This part carries the two hip roll drives of a walking robot and ties them to the deck under its torso. Take the midpoint between the two roll axes, on the part's rear face, as datum. The axes run fore and aft, 87.5 mm to either side. Each drive comes from behind with a 112 mm body, an 88 mm pilot and six M5 threads on a 101 mm circle, one of them level with the axis on the outboard side. The deck lies 70 mm above the axes and has 5.5 mm holes 32 and 96 mm to each side and 6 mm dowel holes at 74 mm, all 7 mm ahead of the rear face. Each drive gives up to 180 N m, and one leg may carry 720 N. It works in dry halls, and 200 are needed a year.

Both drives must stay parallel and take 180 N m each, so one plate holds both, and their pilots are bored in one set-up. It is milled from 7075 and black anodised. Six screws at 50.5 mm radius share the torque at about 600 N each, which an 8 mm plate bears easily.

The top edge is different, as the deck's M5 threads and 6 mm dowels go down into it. There the plate is 14 mm thick, which leaves 4 mm of metal beside a dowel. This rim is 13 mm high, just more than the 12 mm threads.

Round each drive the outline is a 58 mm radius, which leaves nearly 5 mm outside the screw holes. Between the drives little is needed: a 40 x 54 mm window saves about 47 g, and the lower edge is hollowed up to 26 mm below the axes. A 16 mm tie remains between window and hollow.

CAD program (OpenSCAD, mm):

```openscad
// Pelvis back. X points forward, Y to the left and Z up; the rear face lies at x = -82.5, so the brief's datum is (-82.5, 0, 0).

$fn = 192;
eps = 0.01;

HIP_Y = 87.5;  // hip roll axes from the middle; their height is the torso's z = 0
SCREW_CLEAR = 5.5;
DOWEL_HOLE = 5.97;  // reamed holes of pressed dowels

// Large joint unit
NOSE = 88;  // pilot of the mounting face
MOUNT_CIRCLE = 101;
MOUNT_COUNT = 6;
PLATE = 8;  // thickness of the link that carries the unit
OUT = 17.5;  // height of the output face

ROLL_FACE = -65;  // output face of the hip roll unit
ROLL_MOUNT = ROLL_FACE - OUT;
DEPTH = 14;
DECK_Z = 70;
FRAME_Y = 107;
DECK_X = ROLL_MOUNT + DEPTH / 2;
DECK_SCREWS = [-96, -32, 32, 96];
DECK_DOWELS = [-74, 74];  // they line up the two bearings of each roll axis
FAR = 400;

function polar(radius, angle, centre = [0, 0]) =
    [centre[0] + radius * cos(angle), centre[1] + radius * sin(angle)];

function turn(angle) = angle - 360 * floor(angle / 360);

// Direction of the normal of the belt's straight run from circle a to circle b
function run_normal(a, b) =
    atan2(b[1] - a[1], b[0] - a[0])
    - acos((a[2] - b[2]) / norm([b[0] - a[0], b[1] - a[1]]));

// The outline of a belt laid anticlockwise round circles [u, v, radius]; a negative radius presses in from outside.
module belt(circles) {
    n = len(circles);
    normals = [for (k = [0 : n - 1]) run_normal(circles[k], circles[(k + 1) % n])];
    polygon([
        for (k = [0 : n - 1])
            let (
                c = circles[k],
                start = normals[(k + n - 1) % n],
                sweep = c[2] > 0 ? turn(normals[k] - start) : -turn(start - normals[k]),
                steps = max(2, ceil(abs(sweep) * $fn / 360))
            )
            for (i = [0 : steps]) polar(c[2], start + sweep * i / steps, [c[0], c[1]])
    ]);
}

// Extrudes a sketch in (y, z) from start to end along x.
module pad_x(start, end) {
    translate([start, 0, 0])
        rotate([90, 0, 90])
            linear_extrude(height = end - start) children();
}

// Pilot bore and screw holes of the plate that carries a unit.
module mount_seat(centre, clock = 0) {
    translate(centre) {
        circle(d = NOSE);
        for (k = [0 : MOUNT_COUNT - 1])
            translate(polar(MOUNT_CIRCLE / 2, clock + (k + 0.5) * 360 / MOUNT_COUNT))
                circle(d = SCREW_CLEAR);
    }
}

module deck_holes(d, depth, ys) {
    for (y = ys)
        translate([DECK_X, y, DECK_Z - depth])
            cylinder(d = d, h = depth + eps);
}

difference() {
    pad_x(ROLL_MOUNT, ROLL_MOUNT + DEPTH)
        belt([
            [HIP_Y, 0, 58],
            [FRAME_Y - 8, DECK_Z - 6, 6],
            [8 - FRAME_Y, DECK_Z - 6, 6],
            [-HIP_Y, 0, 58],
            [0, -66, -40]
        ]);

    // Thin plate below the deck flange
    translate([ROLL_MOUNT + PLATE, -FAR, -FAR])
        cube([DEPTH, 2 * FAR, FAR + DECK_Z - 13]);

    // Window and hip roll units
    pad_x(ROLL_MOUNT - eps, ROLL_MOUNT + PLATE + 1) {
        translate([-20, -10])
            offset(r = 10) offset(delta = -10) square([40, 54]);
        for (side = [1, -1])
            mount_seat([side * HIP_Y, 0], 90);
    }

    deck_holes(5, 12, DECK_SCREWS);
    deck_holes(DOWEL_HOLE, 11, DECK_DOWELS);
}
```
